A driverless factory carrier stands partly on swivel castors. This part joins one castor to the steel post above it.

Datum: the middle of the castor's top plate, X along the vehicle, Y across.

- Castor top plate: 110 mm (X) × 140 mm (Y), 5 mm thick, corners R10. Four 11 mm holes at X ±40, Y ±52.5, for M10 screws from below.
- Post: steel box tube, 76.2 mm (X) × 50.8 mm (Y), wall 3 mm, centred at X 0, Y +5. Its upper end is closed by the frame.
- Load: 3.7 kN upwards at rest, 6.9 kN for an instant in an emergency stop. It acts 35 mm from the datum, on whichever side the wheel trails.
- The castor must be replaceable from below.
- Dry indoor use.
- 240 a year.

The castor has to come off from below, where nobody can hold nuts on top of the part. So it carries the threads itself: a 12.7 mm plate of S235 with four M10 holes, more than one diameter deep. They lie outside the post, so drill and tap run out freely.

The plate matches the castor's 110 × 140 mm and R10 corners, which supports the thin castor plate out to its edges. Its worst section is along the post's face, 32 mm inside the farther screw row. With the wheel trailing 35 mm toward that row, it takes 6,900 N × (52.5 + 35)/105 = 5,750 N. Then 5,750 N × 32 mm over 110 × 12.7²/6 mm³ gives 62 MPa, far below the yield of 235 MPa.

The outline is laser cut. The threads are drilled and tapped after welding, so that weld shrinkage can't move the pattern. A 30 mm hole in the middle vents the post, which would otherwise be sealed during welding.

The model, in FreeCAD:

```python
"""Castor seat."""

import FreeCAD as App
import Part
from FreeCAD import Vector


def four(x, y):
    return [(x, y), (-x, y), (-x, -y), (x, -y)]


PLATE_13 = 12.7
CASTOR_PLATE = (110, 140, 5)
CASTOR_HOLES = four(40, 52.5)


def holes(d, spots, start=-1, end=30):
    return [Part.makeCylinder(d / 2, end - start, Vector(x, y, start)) for x, y in spots]


def slab(size, radius, start, end):
    """Rectangle with round corners, extruded between two heights."""
    box = Part.makeBox(size[0], size[1], end - start, Vector(-size[0] / 2, -size[1] / 2, start))
    corners = [e for e in box.Edges if abs(e.Vertexes[0].Z - e.Vertexes[1].Z) > 1e-6]
    return box.makeFillet(radius, corners)


plate = slab(CASTOR_PLATE, 10, 0, PLATE_13)
plate = plate.cut(holes(10, CASTOR_HOLES))
plate = plate.cut(holes(30, [(0, 0)]))  # vent

result = plate
Part.show(result)
```
